Background: a small camera tilts in the nose of a toy drone on two 3 mm pins. The lower shell has half-bearings, open at the top. One part is to close them and end the tilt at 45° down.

Positions from the tilt axis, level aircraft, heights upward:

- The pins reach x ±14.2. The shell's cheeks, x 12.25 to 13.8, end at axis height.
- O-rings, 3 × 1 mm, between the camera's sides at x ±11.5 and the cheeks must slip into place without damage, and go on being squeezed above the axis.
- The camera's back turns within 7.3 mm of the axis. At full tilt, two fins at x ±9, 4.2 mm wide, come up to height 3.9, 9.3 mm behind the axis, and must stop there.
- A flat flex crosses below, no higher than 1.3 mm while the camera is level. At full tilt it leaves the camera's back at height 2.9, 6.7 mm behind the axis, rising at 45°.
- Two bosses for 1.4 mm screws stand at x ±16.6, 10 mm behind the axis, with their tops at 3.9.
- Fitted from above; 100,000 a year.

Both jobs lie close together, so one moulded ABS piece does them. Its underside rests on the bosses at height 3.9, exactly where the fins must stop. The bar between the bosses is thus the tilt stop, with no further feature.

The bar starts 7.8 mm behind the axis, so its rounded lower edge is 1.6 mm clear of the camera's back, and is 4.4 mm wide and 1.1 mm thick. Over 33 mm between screws that would be limp: 4.4 × 1.1³/12 = 0.5 mm⁴. A rib on top, 29 mm long, 3.5 mm high and 1.3 mm thick, adds about 4.5 mm⁴ by itself. It stands upward because the flex passes underneath. At full tilt the flex heads straight for the bar's lower front edge, which would chafe it if it were sharp: that edge has a radius of 0.5 mm. The round ends 8.3 mm behind the axis, so the fins still strike the flat underside, 1 mm further back.

At each end a cheek reaches forward and down to the axis, with the upper half of a 3.2 mm bearing in it. Its inner face is in line with the shell's cheek, so the O-ring is pressed above the axis too. A ramp on that face leads the ring in as the clamp comes down; over its lowest 0.3 mm the ring is left free.

The model, in OpenSCAD:

```openscad
// Camera clamp. Closes the saddles over the trunnions; its bar stops the fins at full tilt.
// Drawn in its place in the aircraft: the nose points to -y, z counts up from the belly,
// and the tilt axis lies at y = -60.5, z = 8.7.

$fn = 96;

RIB_DRAFT = 0.6;
RIB = 1.3;
SHELF = 1.1;
LEAD_IN = 0.4;  // chamfers that lead a part in
ARM_SCREW_CLEAR = 1.7;
PLAY = 0.2;  // between mouldings that turn or slide
PIVOT_Y = -60.5;
PIVOT_Z = 8.7;
TILT = 45;
CAMERA_SIZE = [23, 14.6];
TRUNNION_D = 3;
TRUNNION_END = 14.2;
CHEEK_X = 12.3;
FIN_LENGTH = 9.3;
FIN_HIGH = -3.8;
CLAMP_Z = PIVOT_Z + FIN_LENGTH * sin(TILT) + FIN_HIGH * cos(TILT);
CLAMP_SCREW = [16.6, -50.5];
CLAMP_RIB = [29, 3.5];  // the rib: long, high
FLEX_EDGE = 0.5;  // radius of the bar's lower front edge, which the flex meets at full tilt

bar = [PIVOT_Y + CAMERA_SIZE[1] / 2 + 0.5, CLAMP_SCREW[1] + 2.2];
cheek_in = CHEEK_X - 0.05;
eps = 0.1;

function span(middle, length) = [middle - length / 2, middle + length / 2];

module both_sides() {
    children();
    mirror([1, 0, 0]) children();
}

// A rib that spans x and y at z0 and narrows towards z1; its root sinks eps into the shelf.
module rib(x, y, z0, z1, angle = RIB_DRAFT) {
    size = [x[1] - x[0], y[1] - y[0]];
    high = abs(z1 - z0);
    inset = high * tan(angle);
    translate([(x[0] + x[1]) / 2, (y[0] + y[1]) / 2, z0])
        mirror([0, 0, z1 < z0 ? 1 : 0])
            hull() {
                linear_extrude(high, scale = [1 - 2 * inset / size[0], 1 - 2 * inset / size[1]])
                    square(size, center = true);
                translate([0, 0, -eps])
                    linear_extrude(eps)
                        square(size, center = true);
            }
}

// Lead the friction rings in between the cheeks, above the pivot.
module cheek_ramps() {
    both_sides()
        translate([cheek_in, PIVOT_Y, PIVOT_Z])
            rotate([90, 0, 0])
                linear_extrude(5.4, center = true)
                    polygon([[-0.1, -0.1], [LEAD_IN, -0.1], [-0.1, 1.2]]);
}

module plan() {
    both_sides()
        difference() {
            polygon([
                [0, bar[0]],
                [cheek_in, bar[0]],
                [cheek_in, PIVOT_Y - 2.9],
                [CHEEK_X + 2.2, PIVOT_Y - 2.9],
                [CLAMP_SCREW[0] + 2.2, CLAMP_SCREW[1] - 1],
                [CLAMP_SCREW[0] + 2.2, bar[1]],
                [0, bar[1]]
            ]);
            translate(CLAMP_SCREW) circle(d = ARM_SCREW_CLEAR);
        }
}

// Rounds the bar's lower front edge between the arms.
module flex_edge() {
    translate([0, bar[0], CLAMP_Z])
        rotate([90, 0, 90])
            linear_extrude(2 * cheek_in, center = true)
                difference() {
                    translate([-eps, -eps]) square(FLEX_EDGE + eps);
                    translate([FLEX_EDGE, FLEX_EDGE]) circle(FLEX_EDGE);
                }
}

module camera_clamp() {
    difference() {
        union() {
            difference() {
                translate([0, 0, CLAMP_Z]) linear_extrude(SHELF) plan();
                flex_edge();
            }
            rib(span(0, CLAMP_RIB[0]), span(CLAMP_SCREW[1] - 0.5, RIB),
                CLAMP_Z + SHELF, CLAMP_Z + SHELF + CLAMP_RIB[1]);
            both_sides()
                rib([cheek_in, CHEEK_X + 1.3], [PIVOT_Y - 2.9, PIVOT_Y + 4], CLAMP_Z, PIVOT_Z);
        }
        translate([0, PIVOT_Y, PIVOT_Z])
            rotate([0, 90, 0])
                cylinder(d = TRUNNION_D + PLAY, h = 2 * TRUNNION_END, center = true);
        cheek_ramps();
    }
}

camera_clamp();
```
